Inside a sand-filled 7.2 kV fuse, hair-fine silver wire has to be held in place while sand is vibrated in around it. This part carries that wire.

- Wire: 0.05 mm in the middle and 0.1 mm towards the ends, side by side where they overlap. At least 330 mm of path is needed, with neighbouring turns at least 3 mm apart and as much of the wire as possible touching sand.
- End fittings: two copper pieces seat on the part's ends, 130 mm apart. Each has three prongs at 120°, 1.8 mm wide, lying 3.1 to 3.4 mm from the axis and reaching 6.2 mm along the part. The wire lies on their outer faces.
- Surrounding tube: 12 mm bore, with at least 1.5 mm of sand between wire and wall, even with the part 0.4 mm off centre.
- It must insulate next to an arc.

We need 30,000 a year.

A round rod would back the wire with ceramic all the way, so I make a star with six ribs. The wire runs taut from tip to tip in spans of about 4 mm, with sand around it. Six spans make 24 mm a turn, and 15 turns between the prongs give about 360 mm.

A helical groove of 8 mm pitch spaces the turns. It is 0.4 mm deep, so the wire lies under the tips, and its 0.4 mm floor takes both wires side by side. At 8 mm across the ribs, over 1.8 mm of sand remains beside the wire with the core 0.4 mm off centre.

Ribs 1.2 mm thick leave 0.17 mm on each side of a prong. Their tips are round and their roots have 0.3 mm radii, which suits the extrusion die.

Steatite bears the arc's heat. The groove is cut while the clay is green. The length is cut after firing, because 1% of shrinkage error would be 1.3 mm.

The model, in FreeCAD:

```python
"""Core. A star, so that sand lies round the wire; a helical groove keeps the pitch and sinks the wire under the tips."""

from math import hypot, radians, tan

import FreeCAD as App
import Part
from FreeCAD import Vector

CORE_D, CORE_L, HUB_D = 8, 130, 3.5  # star core
RIBS, RIB_T, ROOT_R = 6, 1.2, 0.3  # its ribs
GROOVE_H, GROOVE_W, GROOVE_FLANK = 0.4, 0.4, 30  # depth and floor of the groove across the ribs
PITCH, TURNS = 8, 16  # of that groove
GROOVE_R = CORE_D / 2 - GROOVE_H
RIB_ANGLE = 360 / RIBS
Z = Vector(0, 0, 1)

floor = GROOVE_W / 2
mouth = floor + 2 * GROOVE_H * tan(radians(GROOVE_FLANK))
profile = Part.makePolygon([
    Vector(GROOVE_R, 0, -floor),
    Vector(GROOVE_R + 2 * GROOVE_H, 0, -mouth),
    Vector(GROOVE_R + 2 * GROOVE_H, 0, mouth),
    Vector(GROOVE_R, 0, floor),
    Vector(GROOVE_R, 0, -floor),
])
helix = Part.Wire(Part.makeHelix(PITCH, PITCH, GROOVE_R))
groove = helix.makePipeShell([profile], True, True)

# Each slot makes two opposite ribs
x, y = (CORE_D - RIB_T) / 2, RIB_T / 2
slot = Part.Wire([
    Part.LineSegment(Vector(-x, -y, 0), Vector(x, -y, 0)).toShape(),
    Part.Arc(Vector(x, -y, 0), Vector(CORE_D / 2, 0, 0), Vector(x, y, 0)).toShape(),
    Part.LineSegment(Vector(x, y, 0), Vector(-x, y, 0)).toShape(),
    Part.Arc(Vector(-x, y, 0), Vector(-CORE_D / 2, 0, 0), Vector(-x, -y, 0)).toShape(),
])
rib = Part.Face(slot).extrude(Vector(0, 0, CORE_L))
ribs = [rib.rotated(Vector(), Z, (i + 0.5) * RIB_ANGLE) for i in range(RIBS // 2)]

# The hub is turned so that its seam lies inside a rib
hub = Part.makeCylinder(HUB_D / 2, CORE_L).rotated(Vector(), Z, RIB_ANGLE / 2)
core = hub.multiFuse(ribs).removeSplitter()
roots = [e for e in core.Edges
         if e.BoundBox.ZLength > CORE_L / 2
         and hypot(e.CenterOfMass.x, e.CenterOfMass.y) < HUB_D / 2 + 0.01]
core = core.makeFillet(ROOT_R, roots)

for turn in range(TURNS):
    core = core.cut(groove.translated(Vector(0, 0, CORE_L / 2 + (turn - TURNS / 2) * PITCH)))

result = core
Part.show(result)
```
